A building kit for children of six and up needs its basic connector: the piece that holds two beams side by side. A robot built from the kit uses twelve, so 360,000 are wanted a year.

Requirements:
- The beams are 7.8 mm thick and lie on an 8 mm grid, so each begins 0.1 mm from the joint plane.
- Their holes are 4.9 mm, with a counterbore 0.8 mm deep in each face. It is notched all round, 6.3 mm wide over the notches and 5.8 mm between them; other pieces of the kit have a plain one of 6.2 mm.
- Neither end may stand out of its beam, since another beam may lie against it.
- Either end may go in first.
- Push and pull by hand, no more than 20 N.
- One pair of these pins carries posable arms. The arm's weight turns it with about 0.6 N mm; it must stay where it is set, yet move by hand.
- Dry classroom use, with many insertions.

The pin must hold by spring, survive many insertions and be cheap by the hundred thousand. That points to acetal, moulded in one shot with its parting along the axis.

Both ends are alike. The shank is 4.8 mm, and two ribs on the prongs measure 5.1 mm across, so a 4.9 mm hole squeezes them by 0.1 mm a side. That squeeze gives the friction for a posed arm. Lips 0.3 mm high, ramped on both sides, snap into the far counterbore and let go again when pulled. They are 0.4 mm long along the axis (`FRICTION_LIP_T`) and end 7.75 mm from the joint, 0.15 mm inside the beam, while the collar is centred. Pushed home, the collar moves 0.15 mm to the counterbore's floor, and the tip then reaches 7.90 mm, flush with the beam. Lips 0.5 mm long would reach 8.00 mm and stand 0.1 mm out of the beam, which the brief forbids. The shorter ramp leaves the tip 4.81 mm across, which still enters a 4.9 mm hole.

A slot 1.9 mm wide behind the tip and a 3 mm bore right through make the prongs soft; 10 to 15 N is expected and must be tested. The collar, 5.6 by 1.5 mm, sits half in each beam's counterbore. Its flat takes the gate, so a torn stub cannot rub.

CAD program (CadQuery, mm):

```python
"""Friction pin."""

import cadquery as cq

PITCH = 8
SLIT = 1.0
PIN_D, PIN_BORE = 4.7, 3.0
FRICTION_D, PIN_RIB_W, PIN_RIB_L = 4.8, 2, 2  # shank and ribs of a friction pin
SPRUNG_D, MIDDLE_D = 5.1, 4.98  # over the ribs: those on the prongs are drawn unsprung, those in a middle layer press its eye oval
COLLAR_D, COLLAR_T = 5.6, 1.5
COLLAR_FLAT = 2.45  # a loose pin's gate tears off on a flat of its collar, clear of the counterbore
LIP, LIP_AT, FRICTION_LIP_T, RUNNING_LIP_T = 0.35, 7.35, 0.4, 0.4  # height, place and length; a pin's tip comes no further than flush with the beam, whatever the play
LIP_LAND, LIP_LEAD, LIP_RELEASE = 0.05, 40, 45  # ramps both ways: a pin clicks in, and pulls out, with 10 to 15 N
PRONG, WAIST, PRONG_TIP = 6.8, 1.9, 1.4  # length of the slot, and its width behind the tip, which makes the prongs soft


def pin_end(layers=1, friction=True):
    """A pin along +X from the plane between two beams, through so many layers, with a lip on each prong."""
    lip_at, lip_t = LIP_AT + (layers - 1) * PITCH, FRICTION_LIP_T if friction else RUNNING_LIP_T
    part = cq.Workplane("YZ").circle((FRICTION_D if friction else PIN_D) / 2).extrude(lip_at)
    for d, start, length in ([(SPRUNG_D, lip_at - PIN_RIB_L, PIN_RIB_L)] + [(MIDDLE_D, 0, PITCH)] * (layers - 1)) * friction:
        plane = cq.Workplane("YZ", origin=(start, 0, 0))
        ribs = plane.circle(d / 2).extrude(length).intersect(plane.rect(2 * d, PIN_RIB_W).extrude(length))
        part = part.union(ribs)

    def lips(x):
        return cq.Workplane("YZ", origin=(x, 0, 0)).slot2D(2 * LIP + PIN_D, PIN_D)

    return (
        part.union(lips(lip_at).extrude(LIP_LAND))
        .union(lips(lip_at + LIP_LAND).extrude(lip_t - LIP_LAND, taper=LIP_LEAD))
        .union(lips(lip_at).extrude(-LIP, taper=LIP_RELEASE))
    )


def pin_core(layers=1, hollow=True, start=0):
    """Slot and bore of that pin."""
    tip = layers * PITCH
    room = (
        cq.Workplane("XY", origin=(tip, 0, 0))
        .rect(PRONG, SLIT)
        .extrude(PITCH / 2, both=True)
        .union(
            cq.Workplane("XY", origin=(tip - (PRONG + PRONG_TIP) / 2, 0, 0))
            .slot2D(PRONG - PRONG_TIP, WAIST)
            .extrude(PITCH / 2, both=True)
        )
    )
    if hollow:
        bore = cq.Workplane("YZ", origin=(start, 0, 0)).circle(PIN_BORE / 2).extrude(tip + PRONG - start)
        room = room.union(bore)
    return room


layers = 1
free = False

part = (
    cq.Workplane("YZ")
    .circle(COLLAR_D / 2)
    .extrude(COLLAR_T / 2, both=True)
    .cut(
        cq.Workplane("XY", origin=(0, 0, COLLAR_FLAT))
        .box(2 * COLLAR_T, 2 * COLLAR_D, COLLAR_D, centered=(True, True, False))
    )
    .union(pin_end(layers))
    .union(pin_end(1, not free).rotate((0, 0, 0), (0, 0, 1), 180))
)
for turn, count in ((0, layers), (180, 1)):
    part = part.cut(pin_core(count, not free).rotate((0, 0, 0), (0, 0, 1), turn))

result = part
```
